Needed: the moving half of a locker hinge, which carries the door on a vertical pin. The door keeps it for life.

Datum: pin axis at the hinge's mid-height.

- The pin is 4.5 mm in diameter and must turn freely here.
- The fixed half's knuckles fill the pin's length from 14 to 28 mm above and below the middle; the lower one bears the door's weight.
- The door's edge face is 1.75 mm to the left. It is flat from about 6 to 21.4 mm behind the axis and ends at 23.3 mm.
- The front faces of the door and the frame are 4.3 mm behind the axis.
- With the door shut, the fixed half's plate lies 0.25 mm right of the axis and must not be touched.
- A hand leaning on the open door loads the pin sideways with 210 N, in any direction as the door swings.
- No fastening may be reached from outside.
- 32,000 a year, used indoors.

Because the door and this leaf never part, spot welds hold it and nothing stands proud in the narrow gap. The plate is 56 mm long and 1.5 mm thick, which leaves 0.5 mm to the fixed half when shut. Its length gives room for four welds, two near the ends to resist peeling.

One central knuckle, 27 mm long, fits the 28 mm space with 1 mm of play in all, and its lower end rides on the fixed knuckle. The bore is 4.8 mm, 0.3 mm over the pin. A 35 degree swage carries the knuckle from the plate to the pin's axis.

The weakest section is where the knuckle joins the plate, 6.6 mm from the axis: 210 x 6.6 / (27 x 1.5² / 6) = 137 MPa. The notches beside it raise that locally, so their corners are rounded and the steel is S355.

A progressive die blanks and curls it, with a 3 mm pilot hole. It is tumbled, then powder coated with its door.

The part in CadQuery (millimetres):

```python
"""Door leaf. Four spot welds hold it against peeling: two at its ends, 6 behind the door's face, and two between them at 13.5."""

from math import cos, radians, sin
import cadquery as cq

BEND_R = 1  # inside the door's folds
REBATE = 20
SIDE_GAP = 3.5
DOOR_D = REBATE - 1
HINGE_L = 56
KNUCKLE_L = 14
LEAF_T = 1.5
PIN_D = 4.5
PIN_PLAY, KNUCKLE_PLAY = 0.3, 0.5
SWAGE, CURL = 35, 300  # the swage centres the knuckle over the door gap
LEAF_RIVET_Y = 9.5
JIG_HOLE = 3
HINGE_Y = -4.3
LEAF_END = DOOR_D - BEND_R - HINGE_Y


def polar(radius, angle, centre=(0, 0)):
    """The point at radius and angle (degrees) about centre."""
    return centre[0] + radius * cos(radians(angle)), centre[1] + radius * sin(radians(angle))


def leaf_section():
    """Section of the fixed half about the pin's axis, mirrored at the end to make this leaf, and the y at which its flat plate begins."""
    r, a = (PIN_D + PIN_PLAY + LEAF_T) / 2, radians(SWAGE)
    neck = (r * cos(a) - r * (1 - cos(a)) - (SIDE_GAP - LEAF_T) / 2) / sin(a)
    inner, outer = r - LEAF_T / 2, r + LEAF_T / 2
    swage = polar(neck, 90 + SWAGE, polar(2 * r, SWAGE))  # centre of the swage's bend
    section = (
        cq.Workplane("XY")
        .moveTo(*polar(inner, SWAGE - CURL))
        .threePointArc(polar(inner, SWAGE - CURL / 2), polar(inner, SWAGE))
        .lineTo(*polar(outer, 180 + SWAGE, swage))
        .threePointArc(polar(outer, 180 + SWAGE / 2, swage), polar(outer, 180, swage))
        .lineTo(swage[0] - outer, LEAF_END)
        .lineTo(swage[0] - inner, LEAF_END)
        .lineTo(*polar(inner, 180, swage))
        .threePointArc(polar(inner, 180 + SWAGE / 2, swage), polar(inner, 180 + SWAGE, swage))
        .lineTo(*polar(outer, SWAGE))
        .threePointArc(polar(outer, SWAGE - CURL / 2), polar(outer, SWAGE - CURL))
        .close()
    )
    return section, swage[1]


def make_leaf(*gaps):
    """A plate with a pilot hole, its knuckle cut away at each of gaps (z, length)."""
    section, root = leaf_section()
    leaf = section.extrude(HINGE_L / 2, both=True)
    for z, length in gaps:
        gap = (
            cq.Workplane("XY")
            .box(2 * LEAF_END, LEAF_END, length)
            .edges("|X")
            .fillet(LEAF_T / 2)
            .translate((0, root + LEAF_T - LEAF_END / 2, z))
        )
        leaf = leaf.cut(gap)
    hole = (
        cq.Workplane("YZ")
        .center(LEAF_RIVET_Y - HINGE_Y, 0)
        .circle(JIG_HOLE / 2)
        .extrude(LEAF_END, both=True)
    )
    return leaf.cut(hole)


result = make_leaf(*[(s * HINGE_L / 2, 2 * (KNUCKLE_L + KNUCKLE_PLAY)) for s in (1, -1)]).mirror("YZ")
```
